We need the pieces that hold a drone's rotor arms in its hub. An arm is a tube of 15.875 mm outside diameter, lying midway between two flat 2 mm plates whose inner faces are 10 mm from its axis. It is held at two stations, 46 mm and 84 mm from the craft's centre. At 46 mm one M3 bolt passes through plates and tube on the arm's axis. At 84 mm two M3 bolts pass 11.5 mm to either side. At both stations each plate has two 2.5 mm locating holes, 6 mm to either side of the axis. Between the stations, 64 mm from the centre, the motor's leads leave the top of the tube through a rubber grommet, 11.6 mm across, whose lip stands 0.8 mm proud.

A motor 400 mm from the centre pulls up with 17 N and shakes the arm. With its bolts out, an arm must slide out lengthwise while the rest of the hub stays together. One design should serve both stations, above and below the tube: 9,600 pieces a year.

The arm levers on the 38 mm between stations, so the outer one takes 17 × 354/38 = 158 N. Over a seat 7 mm long and 15.9 mm wide that is only about 1.4 MPa, which suits glass-filled nylon. At 9,600 a year it is injection moulded.

Each piece is half a saddle. It starts 0.2 mm from the arm's axis, so a pair leaves a 0.4 mm gap and the bolts squeeze the tube, not each other. The seat is smooth, with no peg, so a freed arm slides out once its grommet is gone. Left in, the grommet's lip would meet the outer saddle after about 11 mm. So unplug the leads, pull the grommet out and tuck the leads into the tube first. Three bolt holes make one mould do for both stations: the middle one at the root, the outer two at the rim. The body is 30 mm wide, which leaves 1.7 mm of nylon outside the bolt holes.

Two 2.4 mm pips on the back drop into the plate's holes and keep the saddle in place during assembly. They are 1.5 mm high and stay inside the 2 mm plate. Sides and outer bolt holes have 1° of draft.

The part in build123d (millimetres):

```python
"""Arm clamp. The seat is smooth, so that an arm slides out once its own three bolts and its leads' grommet are out."""

import math
from build123d import *

DRAFT = 1
M3_CLOSE = 3.2
ON_BASE = (Align.CENTER, Align.CENTER, Align.MIN)
ARM_D = 15.875
SPLIT = 0.2  # half the gap that lets a pair of saddles squeeze
CLAMP_T, CLAMP_H, CLAMP_BOLTS, CLAMP_RIM = 7, 10, 23, 3.5
PIP_D = 2.4
PIP_H = 1.5
PIP_PITCH = 12
LEAD_IN = 0.4


def tan(degrees):
    return math.tan(math.radians(degrees))


def saddle(tube_d, height, bolts, pips):
    """Half of a tube clamp: the tube lies along X, the back is at z = height."""
    with BuildPart() as clamp:
        with BuildSketch(Plane.XY.offset(SPLIT)):
            RectangleRounded(CLAMP_T, bolts + 2 * CLAMP_RIM, 3)
        extrude(amount=height - SPLIT, taper=DRAFT)
        Cylinder(tube_d / 2, 2 * CLAMP_T, rotation=(0, 90, 0), mode=Mode.SUBTRACT)
        with Locations((0, 0, height)), GridLocations(0, PIP_PITCH, 1, pips):
            Cone(PIP_D / 2, PIP_D / 2 - PIP_H * tan(DRAFT), PIP_H, align=ON_BASE)
        chamfer(clamp.edges().group_by(Axis.Z)[-1], LEAD_IN)
        with GridLocations(0, bolts, 1, 2):
            Cone(M3_CLOSE / 2 + height * tan(DRAFT), M3_CLOSE / 2, height, align=ON_BASE, mode=Mode.SUBTRACT)
    return clamp.part


with BuildPart() as clamp:
    add(saddle(ARM_D, CLAMP_H, CLAMP_BOLTS, pips=2))
    Hole(M3_CLOSE / 2)

result = clamp.part
```
